Background: floor of a 1 m welded boat hull that is run ashore and dragged over gravel. Datum: bow tip on the deck's top; x aft, y starboard, z up.
- Fits between sides 1.5 mm thick. Their outer faces leave the stem at 47° to the centreline, curve on R460 to 12° and, after a 4 mm flat, on R1,250 to parallel, and stand at y ±179 aft of x 517.
- Follows the sides' lower edge: from z −7 down at 60°, then R60 to 26°, R850 to 11° and R1,600 to level, with 4 mm flats between curves; z −138 aft of x 552.
- A watertight ramp is welded on at x 719 to 731 and rises to z −86 at x 856, where the floor ends.
- Two 60 mm propellers behind the ramp draw their water through the floor; net must stay out.
- Frames are welded on at x 440 and 690.
- Fresh and brackish water; 200 a year.

The floor is flat across and curves only in profile, so one sheet can be laser cut and rolled, with no press tool. I take 5052-H32, 1.5 mm, which welds to the sides and stands brackish water. The blank stops 0.1 mm short of each side for the weld.

Under the ramp the sheet needs no watertightness, so it becomes a grating. Fourteen slots of 12 x 102 mm at 24 mm pitch run fore and aft from x 739 to 841. Together they open 167 cm², against 57 cm² for the two propeller discs, so the intake shouldn't throttle them. The bars between are 12 mm wide, and the slot ends are round.

That leaves the aft edge spanning some 355 mm between the sides with nothing welded along it. A lip folded up to 12 mm stiffens it. It is folded last, after rolling.

The part in build123d (millimetres):

```python
"""Bottom. Under the ramp it is the intake's grating, stiffened by a lip"""

from math import cos, radians, sin, tan
from build123d import *

SHELL = 1.5  # sheet of the bottom and the sides
FIT_UP = 0.1  # gap at a curved weld seam
LENGTH, HALF_BEAM, DEPTH = 1000, 179, 138
LAND = 4  # flat between two rolled curves
BOW_ANGLE, BOW_CURVES = 47, [(460, 12), (1250, 0)]  # plan of a side: radius, and heading at its end
STEM_HALF = 1.11
STEM_DROP = 7
KEEL_ANGLE, KEEL_CURVES = 60, [(60, 26), (850, 11), (1600, 0)]  # profile of the bottom, flat across
STEP_X = 856
INSIDE = HALF_BEAM - SHELL
INTAKE_X, INTAKE_PITCH, INTAKE_SLOTS, BOTTOM_LIP = (739, 841), 24, 14, 12  # the bottom runs on under the ramp as a grating
SLOT_WIDTH = 12


def fair_line(start, heading, curves, reach, end_x, inset=0):
    """A straight lead, rolled curves with short flats between them, and a straight run to end_x, which lies `reach` off the axis. Each span is a line's two points or an arc's three."""
    rise, before = 0, heading
    for radius, after in curves:
        rise += radius * (cos(radians(after)) - cos(radians(before))) + LAND * sin(radians(after))
        before = after
    flat, spans = (reach - start[1] - rise) / sin(radians(heading)), []
    x, y = start[0] + inset * sin(radians(heading)), start[1] - inset * cos(radians(heading))
    for radius, after in curves:
        a, r = radians(heading), radius - inset
        root = (x + flat * cos(a), y + flat * sin(a))
        arc = [(root[0] + r * (sin(a) - sin(t)), root[1] + r * (cos(t) - cos(a))) for t in (a, (a + radians(after)) / 2, radians(after))]
        spans += [[(x, y), root], arc]
        (x, y), heading, flat = arc[-1], after, LAND
    return [*spans, [(x, y), (end_x, y)]]


def side_line(end_x, inset=0):
    return fair_line((0, STEM_HALF), BOW_ANGLE, BOW_CURVES, HALF_BEAM, end_x, inset)


def keel_line(end_x):
    return fair_line((0, STEM_DROP), KEEL_ANGLE, KEEL_CURVES, DEPTH, end_x)


def draw(spans, sign=1):
    for span in spans:
        (Line if len(span) == 2 else ThreePointArc)(*[(x, sign * y) for x, y in span])


def plan(end_x, inset=0):
    """The hull seen from above."""
    ((x, y), root), *spans = side_line(end_x, inset)
    spans = [[(x - y / tan(radians(BOW_ANGLE)), 0), root], *spans]
    with BuildSketch() as outline:
        with BuildLine():
            draw(spans)
            draw(spans, -1)
            Line((end_x, HALF_BEAM - inset), (end_x, inset - HALF_BEAM))
        make_face()
    return outline.sketch


def folded(plane, thickness, *points):
    """The section of a folded sheet about its middle line; bends have an inside radius of one thickness."""
    with BuildSketch(plane) as section:
        with BuildLine():
            FilletPolyline(*points, radius=1.5 * thickness)
        trace(line_width=thickness)
    return section.sketch


def across(y):
    """The plane of x and z at this y; it extrudes to port."""
    return Plane.XZ.offset(-y)


half, end = SHELL / 2, STEP_X - 3 * SHELL
with BuildPart() as between_sides:
    extrude(plan(LENGTH, SHELL + FIT_UP), amount=2 * DEPTH, both=True)
with BuildLine(across(HALF_BEAM)) as keel:
    draw(keel_line(end), -1)
skin = [face for edge in keel.edges() for face in (Face.extrude(edge, (0, -2 * HALF_BEAM, 0)) & between_sides.part).faces()]
with BuildPart() as bottom:
    for face in skin:
        add(Solid.thicken(face, SHELL if face.normal_at().Z > 0 else -SHELL))
    extrude(folded(Plane.XZ, SHELL, (end, half - DEPTH), (STEP_X - half, half - DEPTH), (STEP_X - half, BOTTOM_LIP - DEPTH)), amount=INSIDE - FIT_UP, both=True)
    with BuildSketch(Plane.XY.offset(-DEPTH)):
        with Locations((sum(INTAKE_X) / 2, 0)), GridLocations(0, INTAKE_PITCH, 1, INTAKE_SLOTS):
            SlotOverall(INTAKE_X[1] - INTAKE_X[0], SLOT_WIDTH)
    extrude(amount=SHELL, mode=Mode.SUBTRACT)

result = bottom.part
```
